Inside a collet chuck, behind the collet, an adjustable stop sets how deep the cutter's shank goes in. Positions are along the chuck's axis, from its gauge line toward the cutter.

Requirements:
- Runs in an M16 x 2 thread from 15 to 44 mm. Behind the thread is a 14 mm bore, ahead of it a 16.5 mm bore.
- The face toward the cutter can be set anywhere from 45 to 62 mm.
- Any shank from 2 to 16 mm must rest on it.
- It is turned by a 6 mm hexagon key from behind, or by a screwdriver from the front.
- A nylon pellet, 3 mm across and 3 mm long, is pressed into its side and must rub on the body's thread at every setting.
- Coolant at 80 bar passes through it from behind, with at least 25 mm² open while a shank rests on it.
- 2,000 a year are needed.

With the face at 62 mm the thread ends 18 mm behind it, so the screw is 30 mm long and keeps 10.6 mm of thread. The pellet sits 25 mm behind the face, which puts it inside the body's thread at both ends of travel. Its hole is 2.9 mm for a press fit.

Coolant and small shanks pull against each other: an open bore would swallow a 2 mm shank. I drill 6.2 mm from the back only and cut a slit 1.6 mm wide and 12 mm deep across the closed front. It takes the screwdriver and meets the bore over 29 mm², but by itself it opens only 18 mm² into the 11 mm cup under a shank, short of the 25 asked. So two 3 mm holes are milled from the front, one on each side of the slit, 12 mm deep and centred 3.4 mm from the axis on a line square to the slit. They add 14.1 mm², for 32 mm² in all, which leaves the bore's 30 mm² as the narrowest place. They start 1.9 mm from the axis, so a 2 mm shank still rests between them and the slit keeps its walls for the screwdriver. Thick shanks rest on the cup's rim.

The screw is turned from 42CrMo4 and hardened, so that key and shanks don't bruise it. The socket is broached 8 mm deep, and the longer drilling beneath it leaves room for chips.

The part in build123d (millimetres):

```python
"""Stop screw: z = 0 is its face toward the cutter, and the screw reaches back from there to z = -30."""

from math import radians, tan
from build123d import *

TAP_D = 16
STOP_L, STOP_CUP_D, STOP_CHAMFER, POINT_ANGLE = 30, 11, 1.4, 140
STOP_KEY, STOP_SOCKET, STOP_BORE, STOP_BORE_L = 6.05, 8, 6.2, 24  # socket for an ISO 2936 key of 6
STOP_SLIT_W, STOP_SLIT_L = 1.6, 12  # meets the bore over 29 mm², opens 18 mm² into the cup
STOP_PORT_D, STOP_PORT_RADIUS = 3, 3.4  # two holes beside the slit, as deep as it; they open 14 mm² more
PELLET_L = 3
PELLET_HOLE = 2.9
PELLET_EDGE = 0.3
PELLET_SUNK = 0.15
PELLET_Z = -25
STOP_CUP_DEPTH, STOP_POINT_L = (d / 2 / tan(radians(POINT_ANGLE / 2)) for d in (STOP_CUP_D, STOP_BORE))


def radial(angle, radius, z):
    """A place on the side of a round piece, with its z axis pointing outward."""
    return Rot(0, 0, angle) * Pos(radius, 0, z) * Plane.YZ.location


def corners(sketch, *places):
    """The corners of a half section at the given (diameter, z)."""
    return [sketch.vertices().sort_by_distance((d / 2, z))[0] for d, z in places]


PELLET_SEAT = radial(90, TAP_D / 2, PELLET_Z)

with BuildPart() as screw:
    # A cup for the shank, and a blind coolant bore from the back
    with BuildSketch(Plane.XZ) as section:
        Polygon([(d / 2, z) for d, z in [
            (0, -STOP_CUP_DEPTH), (0, STOP_BORE_L + STOP_POINT_L - STOP_L), (STOP_BORE, STOP_BORE_L - STOP_L),
            (STOP_BORE, -STOP_L), (TAP_D, -STOP_L), (TAP_D, 0), (STOP_CUP_D, 0),
        ]], align=None)
        chamfer(corners(section, (TAP_D, -STOP_L), (TAP_D, 0)), STOP_CHAMFER)
    revolve(axis=Axis.Z)

    # The key turns it from behind
    with BuildSketch(Plane.XY.offset(-STOP_L)):
        RegularPolygon(STOP_KEY / 2, 6, major_radius=False)
    extrude(amount=STOP_SOCKET, mode=Mode.SUBTRACT)

    # The slit takes a screwdriver from the front, and leads the coolant into and past the shank
    with BuildSketch():
        Rectangle(2 * TAP_D, STOP_SLIT_W)
    extrude(amount=-STOP_SLIT_L, mode=Mode.SUBTRACT)

    # A hole on each side of the slit lets more coolant into the cup; a 2 mm shank rests between them
    with Locations((0, STOP_PORT_RADIUS), (0, -STOP_PORT_RADIUS)):
        Hole(STOP_PORT_D / 2, STOP_SLIT_L)

    # Seat of the nylon pellet
    with Locations(PELLET_SEAT):
        CounterSinkHole(PELLET_HOLE / 2, PELLET_HOLE / 2 + PELLET_EDGE, PELLET_SUNK + PELLET_L, 90)

result = screw.part
```
